- This fork hangs a 300 kg glass lifter from its trolley. It swivels about the vertical and lets the lifter swing on a cross pin.
- Datum: the swing pin's axis; heights are above it.
- Trolley block: underside at 52.5 mm. A 20 mm plain bush guides from 53 to 78 mm; the thrust bearing, bore 20 mm, ends at 88.5 mm and takes an M20 lock nut 24 mm high.
- Swing pin: 20 mm, with 42 mm between head and washer.
- It carries a tongue of 25 mm plate, up to 26 mm as rolled, with a 21 mm radius about the pin and a 26 mm wide shank below. The swing must stop at 40° each way.
- An 8 mm stop pin hangs from the block, 46 mm from the swivel axis, down to 35.5 mm. The swivel must end against it.
- Load: 4 kN hanging; 0.8 kN sideways when the empty lifter is pulled aside. Both act on a second pin, which the tongue's link carries 100 mm below the swing pin and square to it.
- Quantity: 120 a year.

A shank that turns in a bush and a fork that takes a pin suggest one turned piece with its fork milled afterwards. I use 42CrMo4, zinc plated.

The body is 80 mm across and passes the hanging stop pin with 2 mm to spare. The shank is 19.96 mm. A side pull along the swing pin can't turn the tongue, so it bends the shank with the whole lever from the lower pin to the bush: 0.8 kN × (100 + 53) mm = 122 N m, about 157 MPa. Quenched and tempered 42CrMo4 bar of this size yields at 650 MPa, so the shank is four times clear of yielding. But the pull comes again and again, and as drawn the shank meets the body in a sharp corner just under the bush. There the stress is about three times as high, some 470 MPa, and this steel bears only about 450 MPa in repeated bending, so a crack could start. The corner must get a radius of 0.8 mm: that brings the peak down to about 2.4 × 157 = 377 MPa, and ends 0.2 mm below the bush.

The slot is 26.6 mm wide, so even a 26 mm tongue swings free. It ends 28 mm above the pin, 7 mm clear of the tongue's round head. Flats 42 mm apart suit the pin and leave cheeks of 7.7 mm; the load presses on their bores with 4,000/(2 × 7.7 × 20) = 13 MPa.

Two 6 mm cross holes take dowels that meet the tongue's shank at 40°. An 8 mm hole in the side, midway in the 24 mm of solid head, holds the swivel's stop pin. A 4 mm hole above the nut takes a pin that keeps the nut from coming off.

The model, in FreeCAD:

```python
"""Clevis."""

from math import cos, radians, sin
import FreeCAD as App
import Part
from FreeCAD import Vector

PY = Vector(0, 1, 0)
SIDES = (-1, 1)
TIGHT = 0.03


def polar(r, angle):
    return r * cos(radians(angle)), r * sin(radians(angle))


CLEVIS_D, CLEVIS_W, CLEVIS_LOW, CLEVIS_TOP, SHANK_TOP, SLOT_W, SLOT_TOP = 80, 42, -22, 52, 123, 26.6, 28  # the slot takes the tongue's plate as rolled, up to 26 thick
SWING_RANGE = 40
SWIVEL_PIN_Z = (SLOT_TOP + CLEVIS_TOP) / 2
NUT_PIN_Z = 115
TONGUE_W = 26


def stop_pin(reach, width):
    """Where a 6 mm pin meets a shank of that width at the end of its swing, further out than a hand can push the lifter."""
    return [a + b for a, b in zip(polar(reach, SWING_RANGE - 90), polar(width / 2 + 3, SWING_RANGE))]


SWING_STOP = stop_pin(24, TONGUE_W)
CLEVIS_OUT = [(CLEVIS_D - 4, CLEVIS_LOW), (CLEVIS_D, CLEVIS_LOW + 2), (CLEVIS_D, CLEVIS_TOP - 1), (CLEVIS_D - 2, CLEVIS_TOP), (19.96, CLEVIS_TOP), (19.96, SHANK_TOP - 2), (16, SHANK_TOP)]
# at, along, d, depth; depth: to the drill's tip
CLEVIS_HOLES = [(Vector(0, -CLEVIS_W / 2, 0), PY, 20, CLEVIS_W + 10), *[(Vector(SWING_STOP[0] * s, -CLEVIS_W / 2, SWING_STOP[1]), PY, 6 - TIGHT, CLEVIS_W + 5) for s in SIDES],
                (Vector(0, -CLEVIS_D / 2, SWIVEL_PIN_Z), PY, 8 - TIGHT, 19), (Vector(0, -10, NUT_PIN_Z), PY, 4, 24)]


def section(outside):
    """Half of a turned piece from (diameter, z) rows."""
    rows = [*outside, (0, outside[-1][1]), (0, outside[0][1]), outside[0]]
    return Part.Face(Part.makePolygon([Vector(d / 2, 0, z) for d, z in rows]))


def cutter(at, along, d, depth):
    tip = depth - 0.3 * d
    shaft = Part.makeCylinder(d / 2, tip, at, along)
    point = Part.makeCone(d / 2, 0.005, depth - tip, at + along * tip, along)
    return shaft.fuse(point)


piece = section(CLEVIS_OUT).revolve(Vector(0, 0, 0), Vector(0, 0, 1), 360)
piece = piece.cut(Part.makeBox(2 * CLEVIS_D, SLOT_W, CLEVIS_D, Vector(-CLEVIS_D, -SLOT_W / 2, SLOT_TOP - CLEVIS_D)))
for s in SIDES:
    y = (CLEVIS_W + CLEVIS_D) / 2 * s
    piece = piece.cut(Part.makeBox(2 * CLEVIS_D, CLEVIS_D, CLEVIS_D, Vector(-CLEVIS_D, y - CLEVIS_D / 2, SLOT_TOP - CLEVIS_D)))
for hole in CLEVIS_HOLES:
    piece = piece.cut(cutter(*hole))

result = piece.removeSplitter()
Part.show(result)
```
